The suction mouth of a duct robot wears a rubber skirt 1.5 mm thick. One of these parts presses the rubber against the mouth's rear face, and another against its front face.

- Mouth face: flat, 9 mm high, from 16 to 25 mm above the floor.
- Tapping screws of 2.9 mm enter the mouth at 24 and 60 mm to either side of the middle, 20.5 mm above the floor.
- The hull's sides stand 80 mm either side of the middle, with weld beads at their feet.
- Behind the mouth, only 2.4 mm is free outside the rubber at the lower edge; beyond that the part would meet a ramp before the tracks do.
- Dry dust, and knocks from screw tips on the skirt.
- 240 a year.

Screw heads alone would let the rubber lift between them, so a stiff bar has to spread their force. The screws are up to 48 mm apart.

I use 2 mm 5052 sheet, which fits the 2.4 mm of room. It is laser-cut, tumbled and anodised. The bar covers the full 9 mm height of the mouth's face and doesn't hang below it.

Its length is 152 mm, which leaves 4 mm to each hull side for the weld beads and carries the pressure 16 mm past the outer screws. Four plain 3.2 mm holes take the screws. The corners are rounded to 2 mm. The shape is symmetrical, so the same piece serves front and rear, either way round.

CAD program (CadQuery, mm):

```python
"""Skirt strip, drawn lying flat: x runs across the robot from its middle, y is the height above the floor, z the thickness."""

import cadquery as cq

HULL_Y = 80
MOUTH_Z = (16, 25)
NOZZLE_BODY = HULL_Y - 4
NOZZLE_WEBS = {-60: 24, -24: 40, 24: 40, 60: 24}
SKIRT_STRIP_T = 2
SKIRT_HOLE = 3.2
SKIRT_SCREWS = [(y, sum(MOUTH_Z) / 2) for y in NOZZLE_WEBS]

strip = (
    cq.Workplane("XY")
    .center(0, sum(MOUTH_Z) / 2)
    .rect(2 * NOZZLE_BODY, MOUTH_Z[1] - MOUTH_Z[0])
    .extrude(SKIRT_STRIP_T)
    .edges("|Z")
    .fillet(2)
)
holes = cq.Workplane("XY").pushPoints(SKIRT_SCREWS).circle(SKIRT_HOLE / 2).extrude(SKIRT_STRIP_T)

result = strip.cut(holes)
```
